In a small solar toy's gearbox this piece takes the drive from one gear to the next, slowing it 4.6 to 1 at each of the two meshes, while it turns loose on a fixed steel pin of 2.0 mm. Measured along the pin from the gearbox's middle plane, the driving pinion (10 teeth, module 0.5, 20°, profile shift +0.4) lies from 5.3 to 8.6 mm and the driven wheel (46 teeth, shift -0.4) from 9.9 to 12.1 mm, both on an axis 13.95 mm away, and the housings stop the piece at 5.75 and 13.35 mm. It runs dry indoors and out at 370 rpm with up to 2.3 N·mm, nothing may reach beyond 12.1 mm from its axis, where a post stands, and 200,000 are needed a year.

Two meshes of 4.6 to 1 with these partners call for 46 teeth on the driven side and 10 on the driving side. I mould both as one piece in acetal, which runs dry on steel; a separate pinion would need a joint in very little room.

The wheel is 23.6 mm over its teeth and 2.0 mm wide, from 6 to 8 mm, so it stays within the driving pinion's length at either end of its float. The small pinion runs on to 13.1 mm and covers the whole driven wheel. The total of 7.1 mm leaves 0.25 mm at each stop.

The pinion's +0.4 shift nearly removes undercut and leaves about 1 mm of wall over the 2.08 mm bore. Its teeth carry 2.3 / 2.5 = 0.9 N. The mould parts between wheel and pinion. The gate sits in a dimple 0.5 mm deep in the wheel's flat face, so its pip cannot rub.

CAD program (CadQuery, mm):

```python
"""Green gear."""

import math
import cadquery as cq

FINE = 0.5
PRESSURE = 20
PINION_TEETH = 10
WHEEL_TEETH = 46
FINE_SHIFT = 0.4
BACKLASH = 0.18  # of a pair, in modules
GEAR_BORE = 2.08
GATE_WELL, GATE_R = (2.6, 0.5), 5  # the dimple that keeps a gate's pip below a gear's face, and its radius on the gear
GREEN_Z = (6, 8, 13.1)


def polar(r, angle):
    return r * math.cos(math.radians(angle)), r * math.sin(math.radians(angle))


def level(z):
    return cq.Workplane("XY", origin=(0, 0, z))


def gate_well(face):
    """A dimple for the pin gate, in the flat underside of a gear."""
    return level(face).center(GATE_R, 0).circle(GATE_WELL[0] / 2).extrude(GATE_WELL[1], taper=20)


def half_tooth(module, teeth, shift, r):
    """Half the angle of an involute tooth at radius r, in radians."""
    pressure = math.radians(PRESSURE)
    local = math.acos(min(module * teeth / 2 * math.cos(pressure) / r, 1))
    at_pitch = (math.pi / 2 + 2 * shift * math.tan(pressure) - BACKLASH / 2) / teeth
    return at_pitch + math.tan(pressure) - pressure - math.tan(local) + local


def tip_radius(module, teeth, shift):
    return module * (teeth / 2 + shift + (0.9 if teeth <= PINION_TEETH else 1))  # small pinions are topped, to keep a land


def spur(module, teeth, shift, z):
    """Outline of an involute gear with one tooth on +x."""
    root, tip = module * (teeth / 2 + shift - 1.25), tip_radius(module, teeth, shift)
    start = max(root, module * teeth / 2 * math.cos(math.radians(PRESSURE)))
    radii = (root, (start + tip) / 2, tip) if start - root < 0.3 * module else (root, module * (teeth / 2 + shift), tip)
    flank = [(r, math.degrees(half_tooth(module, teeth, shift, r))) for r in radii]
    outline = level(z)
    for k in range(teeth):
        middle = 360 * k / teeth
        rising = [polar(r, middle - a) for r, a in flank]
        falling = [polar(r, middle + a) for r, a in reversed(flank)]
        outline = outline.lineTo(*rising[0]) if k else outline.moveTo(*rising[0])
        outline = (
            outline.threePointArc(rising[1], rising[2])
            .lineTo(*falling[0])
            .threePointArc(falling[1], falling[2])
        )
    return outline.close()


z0, z1, z2 = GREEN_Z
wheel = spur(FINE, WHEEL_TEETH, -FINE_SHIFT, z0).extrude(z1 - z0)
pinion = spur(FINE, PINION_TEETH, FINE_SHIFT, z1).extrude(z2 - z1)
bore = level(z0).circle(GEAR_BORE / 2).extrude(z2 - z0)

result = wheel.union(pinion).cut(bore).cut(gate_well(z0))
```
